Under the belly of a toy squirrel a door closes the bay for two AA cells. Datum is the middle of the bay's rim, a flat face 57.4 mm long and 31.4 mm wide. The cells lie side by side, 7.3 mm off the middle, and hang 2.5 mm below the rim. At the front the body offers a ledge, 24 mm wide, that begins 29.1 mm from the datum with its top 1.25 mm below the rim. At the back, 32.5 mm from the datum, is an M2 threaded insert in a body opening 7.4 mm wide; its face lies 0.4 mm above the rim, in a recess 4.6 mm across. A child must not get in without a tool or lose a loose fastener, and the door has to hold a 90 N pull downward at its middle. It is opened a few dozen times in its life; 100,000 a year.

One screw is enough if the other end hooks in. At the front a tongue, 12 mm wide and 1.1 mm thick, slides over the ledge. At the back an ear, 7 mm wide and 1.6 mm thick, takes an M2 screw through a 2.2 mm hole. A small nylon washer on the screw behind the ear keeps it from getting lost.

Of the 90 N, the tongue takes 90 x 32.5 / 62.3 = 47 N, about 1.1 mm out from its root. That bends it with 47 x 1.1 / (12 x 1.1^2 / 6) = 21 MPa, about half of what ABS stands. The ear takes the other 43 N, about 1.9 mm from its root to the edge of the screw's head: 43 x 1.9 / (7 x 1.6^2 / 6) = 27 MPa. Both need a pull test.

The cells hang below the rim, so the door is a dish. Its outside is part of a cylinder of 35.9 mm radius, 6.8 mm deep in the middle, which clears the cells and looks like a belly. Pulled at its middle, the door bends between tongue and screw with 47 x 29.8 = 1400 N mm. A curved wall of 1.1 mm would have a second moment of area of about 52 mm^4, with its long edges 3.0 mm above the centroid: 1400 x 3.0 / 52 = 81 MPa, twice what ABS stands. So the curved wall is 3 mm, with the extra on the outside. That gives about 204 mm^4 and 1400 x 4.0 / 204 = 27 MPa, no more than in the ear.

The ear also bends the back end of the dish, on which it stands. At 1.1 mm that would give 43 x 2.45 / (7 x 1.1^2 / 6) = 75 MPa, so this end is 2 mm: 43 x 2.9 / (7 x 2^2 / 6) = 27 MPa. The front end is 1.1 mm, to pass the cells while the tongue slides in, and the tongue bends it with 47 x 1.65 / (12 x 1.1^2 / 6) = 32 MPa. The pull test must show that both ends hold too. Moulded in ABS, it parts at the rim without slides.

The model, in FreeCAD:

```python
"""Battery door. The datum, the middle of the bay's rim, is at (0, 0, 27.2); the front is toward -X, and +Z points up into the bay."""

from math import radians, tan

import FreeCAD as App
import Part
from FreeCAD import Vector

DRAFT = 0.6
SEAT = 1.6
BAY = (55.4, 29.4)
BAY_WALL = 1.0
BAY_RIM = 27.2
BAY_X, BAY_Y = BAY[0] / 2 + BAY_WALL, BAY[1] / 2 + BAY_WALL
DOOR_ROUND, DOOR_Z, DOOR_WALL, DOOR_SCREW, DOOR_EAR, TONGUE = 35.9, 20.4, 3, 32.5, 7, (1.8, 12, 1.1)
DOOR_ENDS = (1.1, 2)  # front and back: the front passes the cells while the tongue slides in, the back carries the ear


def bore(at, d, z0, z1):
    """A plain hole from its mouth at z0."""
    return Part.makeCylinder(d / 2, abs(z1 - z0), Vector(at[0], at[1], z0), Vector(0, 0, z1 - z0))


def rectangle(x0, x1, y0, y1, z):
    return Part.makePolygon([Vector(x0, y0, z), Vector(x1, y0, z), Vector(x1, y1, z), Vector(x0, y1, z), Vector(x0, y0, z)])


def block(x0, x1, y0, y1, z0, z1, draft=DRAFT):
    grow = abs(z1 - z0) * tan(radians(draft))
    tip = rectangle(x0, x1, y0, y1, z0)
    root = rectangle(x0 - grow, x1 + grow, y0 - grow, y1 + grow, z1)
    return Part.makeLoft([tip, root], True, True)


def barrel(radius):
    return Part.makeCylinder(radius, 3 * BAY_X, Vector(-1.5 * BAY_X, 0, DOOR_Z + DOOR_ROUND), Vector(1, 0, 0))


def make_ear():
    r, z = DOOR_EAR / 2, BAY_RIM - SEAT
    a, b = Vector(DOOR_SCREW - 4, -r, z), Vector(DOOR_SCREW, -r, z)
    c, d = Vector(DOOR_SCREW, r, z), Vector(DOOR_SCREW - 4, r, z)
    outline = Part.Wire([
        Part.LineSegment(a, b).toShape(),
        Part.Arc(b, Vector(DOOR_SCREW + r, 0, z), c).toShape(),
        Part.LineSegment(c, d).toShape(),
        Part.LineSegment(d, a).toShape(),
    ])
    return Part.Face(outline).extrude(Vector(0, 0, SEAT))


def make_door():
    dish = block(DOOR_ENDS[0] - BAY_X, BAY_X - DOOR_ENDS[1], -BAY_Y, BAY_Y, DOOR_Z, BAY_RIM)
    dish = dish.common(barrel(DOOR_ROUND - DOOR_WALL))

    door = block(-BAY_X + 0.05, BAY_X - 0.05, -BAY_Y + 0.05, BAY_Y - 0.05, DOOR_Z - 1, BAY_RIM)
    door = door.common(barrel(DOOR_ROUND))
    tongue = block(-BAY_X - TONGUE[0], -BAY_X + 1, -TONGUE[1] / 2, TONGUE[1] / 2, BAY_RIM - TONGUE[2], BAY_RIM)
    door = door.fuse(tongue).removeSplitter()
    door = door.fuse(make_ear()).removeSplitter()
    door = door.cut(dish)
    door = door.cut(bore((DOOR_SCREW, 0), 2.2, BAY_RIM - SEAT, BAY_RIM))
    return door.removeSplitter()


result = make_door()
Part.show(result)
```
